- Closes the rear end of a servo motor's magnet rotor, supports the end of the magnets' sleeve and gives metal to cut away for balancing.
- Datum: the rear face of the rotor core, which the ring touches.
- Shaft: ground seat of 12.53 mm, from 0 to 4 mm.
- Magnets: glued on before the ring goes on; their crowns lie on a 25.1 mm circle.
- Sleeve: glass-epoxy, bore 25.3 mm, wall 0.2 mm. It is pushed on from the rear, over the ring and then the magnets, and ends at 2 mm. Glued.
- The finished rotor passes a 26.3 mm stator bore.
- 10,000 rpm, up to 125 °C.
- 3,000 a year.

A steel ring would lead the magnets' field round their ends and waste it. Brass does not, and it cuts cleanly for balancing. The ring is turned from C360 bar.

The outside is 25.24 mm. That is larger than the magnets' circle and 0.06 mm smaller than the sleeve's bore, so the ring guides the thin sleeve over the crowns without letting it catch on a magnet. A 0.3 mm chamfer starts it.

The ring is 4 mm wide. The sleeve covers the first 2 mm, and the other 2 mm stay bare for the balancing cuts.

The bore is 12.5 mm, a press fit with 0.03 mm of grip. Brass grows more than steel, and over 105 K takes back about 0.01 mm. Glue on the core's face secures it as well.

The part in CadQuery (millimetres):

```python
"""Rear balance ring. Goes on after the magnets. It stands higher than their crowns, and its chamfer leads the sleeve over them."""

import cadquery as cq

EDGE = 0.3  # a broken edge
CORE_FLATS = 20
MAGNET_CROWN = 2.5
MAGNET_BOND, SLEEVE_BOND = 0.05, 0.1  # the epoxy under the magnets and over their crowns
SLEEVE_BORE = CORE_FLATS + 2 * (MAGNET_BOND + MAGNET_CROWN + SLEEVE_BOND)
RING_D, RING_WIDTH, REAR_RING_BORE = SLEEVE_BORE - 0.06, 4, 12.5

result = (
    cq.Workplane("XY")
    .circle(RING_D / 2)
    .circle(REAR_RING_BORE / 2)
    .extrude(RING_WIDTH)
    .edges("%CIRCLE")
    .chamfer(EDGE)
)
```
